In a robot vacuum, dirt passes from a floating cleaning head up into a fixed dust bin, and this part joins the two. Take the centre of the head's mouth, on its top face, as datum. The mouth is a tube 67.6 x 14.2 mm outside and 63.6 x 10.2 inside, standing 4 mm clear. The bin's flat underside lies 11 mm above, with a 65.4 x 12 mm inlet at least 5 mm deep; the bin is dropped in and lifted out daily. A wall of the bin stands 17 mm behind the datum. The head turns about an axis 51.3 mm ahead and 25.7 mm below, 6 degrees up and 3 down, and must float freely. Hair and grit pass through, and a blocked inlet gives 28 kPa of suction. 60,000 are needed a year.

The mouth's centre rises 5.2 mm and drops 2.7, so the 11 mm gap varies by nearly 8. A sliding foam seal would drag on the head, so I use one fold in compression-moulded silicone, stripped off its core.

The fold stands out 4.5 mm and is 0.6 mm thick, which keeps it soft. A 3 mm high collar, 2.2 mm thick, goes over the head's tube. A 67.56 x 14.16 mm bore would be under 0.1 mm smaller than the tube, which is less than silicone mouldings vary, so it could come out loose and lift off with the bin. The bore is therefore 65.6 x 12.2 mm, which stretches it by 4% all round. On top, a 1 mm flange presses 0.2 mm against the bin, and a tapered spout enters the inlet by 6 mm. Its 2 degree taper leads by only 5.8 x tan 2° = 0.2 mm a side, while each degree that the head turns shifts the tip by 0.75 mm, so a sharp-edged inlet can catch the spout and fold it under. I therefore ask the bin's designer for a chamfer 1 mm wide and 2 mm high on the lower edge of the inlet, which leaves the flange 1 mm to press on. At full drop the mouth's rear edge falls 3 mm, so the tip of a spout that enters by only 4 mm would stand in the chamfer and could slip out. With 6 mm, 6 - 3 - 2 = 1 mm stays in the inlet's straight part. With the bin seated, its tip may stand 1 mm proud inside the bin, where nothing is in its way. Chamfer and taper together cover 1.2 / 0.75 = 1.6 degrees of turn; on deep carpet the bin can still catch, so the manual must ask for a hard floor.

At 28 kPa the 6.8 mm wide flank sees 0.028 x 6.8² / (2 x 0.6²) = 1.8 MPa. It will not tear, but it will suck inward while the inlet is blocked; its recovery is to be tested. Suction also shortens the fold: its mean outline, 72.9 x 19.5 mm, is larger than the flange's, 69.4 x 16.0, so the flange is pulled off the bin with about 0.028 x (1422 - 1110) = 9 N, which 0.2 mm of squeeze cannot hold. No dirt moves then, but the spout may leave the inlet; whether it finds its way back is to be tested too.

The model, in build123d:

```python
"""Duct bellows. One fold, 0.6 thick, takes up the head's float; the spout stays in the bin's inlet when the head drops.

The origin lies on the floor under the robot's centre, with z up and the robot's rear toward +y. The datum, the centre of the
head's mouth on its top face, is at (0, 6.3, 46).
"""

from math import atan2, degrees
from build123d import *

DRAFT = 0.5
WALL = 2
ROOT = 0.5
MOUTH, MOUTH_Z = (-32, 32, 1, 11.6), 46
BIN_STEP = (23.5, 57)
BIN_INLET = 0.7


def outline(points, r=0, grow=0):
    """A polygon, grown outward; r rounds its corners, all alike or one by one."""
    with BuildSketch() as sketch:
        add(Face(Wire.make_polygon(points)))
        corners = [(at, radius) for at, radius in zip(points, r if isinstance(r, (list, tuple)) else [r] * len(points)) if radius]
        for at, radius in corners:
            fillet(vertices().sort_by_distance((*at, 0))[0], radius)
        if grow:
            offset(amount=grow, kind=Kind.INTERSECTION)
    return sketch.sketch


def rect(x0, x1, y0, y1, r=0, grow=0):
    x0, x1, y0, y1 = min(x0, x1) - grow, max(x0, x1) + grow, min(y0, y1) - grow, max(y0, y1) + grow
    return outline([(x0, y0), (x1, y0), (x1, y1), (x0, y1)], [k and k + grow for k in (r if isinstance(r, tuple) else [r] * 4)])


def prism(sketch, start, end, draft=DRAFT, along="z", r=0):
    """The sketch extruded from start to end, its sides leaning in by the draft; r rounds the end. Along y the sketch is (x, z), along x it is (y, z)."""
    plane, way = {"z": (Plane.XY, 1), "y": (Plane.XZ, -1), "x": (Plane.YZ, 1)}[along]
    start, end, solids = way * start, way * end, []
    for face in sketch.faces():
        solid = Solid.extrude(face.translate((0, 0, start)), (0, 0, end - start))
        if draft:
            sides = [side for side in solid.faces() if abs(side.normal_at().Z) < 0.5]
            solid = solid.draft(sides, Plane((0, 0, start), z_dir=(0, 0, end - start)), draft)
        if r:
            solid = solid.fillet(r, solid.faces().sort_by(Axis.Z)[-1 if end > start else 0].edges())
        solids.append(solid.transform_shape(plane.reverse_transform))
    return Part(solids)


def footed(shape, level, r=ROOT):
    """The wall, rib or boss with a fillet round its root on the floor at level."""
    ground = prism(rect(-250, 250, -250, 250), level - 0.3, level, 0)
    whole = (ground + shape).solid()
    top = whole.faces().sort_by(SortBy.AREA)[-2:].sort_by(Axis.Z)[-1]
    return whole.fillet(r, [edge for wire in top.inner_wires() for edge in wire.edges()]) - (ground - shape)


def pad(*sizes, root=None, **words):
    add(footed(prism(*sizes, **words), root) if root else prism(*sizes, **words))


BELLOWS_FLANGE, BELLOWS_COLLAR, BELLOWS_FOLD = BIN_STEP[1] - 0.8, WALL - 0.22, 4.5
BELLOWS_CREST = (MOUTH_Z + BELLOWS_FLANGE) / 2
BELLOWS_GRIP = 0.8  # the collar's bore round the mouth: 1 a side smaller than the head's tube, which stretches it


def bellows_fold(grow):
    slope = degrees(atan2(BELLOWS_FOLD, BELLOWS_CREST - MOUTH_Z))
    return [prism(rect(*MOUTH, 2, BELLOWS_COLLAR + BELLOWS_FOLD + grow), BELLOWS_CREST, end, slope) for end in (MOUTH_Z, BELLOWS_FLANGE)]


def bellows_bore():
    return prism(rect(*MOUTH, 2, BELLOWS_GRIP), MOUTH_Z - 3, MOUTH_Z, 0) + bellows_fold(0) + prism(rect(*MOUTH, 2), BELLOWS_FLANGE, BELLOWS_FLANGE + 6.8, 2)


with BuildPart() as bellows:
    pad(rect(*MOUTH, 2, BELLOWS_COLLAR + 1.2), MOUTH_Z - 3, MOUTH_Z, 0)
    add(bellows_fold(0.8))
    pad(rect(*MOUTH, 2, BELLOWS_COLLAR + 0.9), BELLOWS_FLANGE, BELLOWS_FLANGE + 1, 0)
    pad(rect(*MOUTH, 2, BIN_INLET), BELLOWS_FLANGE + 1, BELLOWS_FLANGE + 6.8, 2)  # reaches past the inlet's chamfer when the head drops
    add(bellows_bore(), mode=Mode.SUBTRACT)

result = bellows.part
```
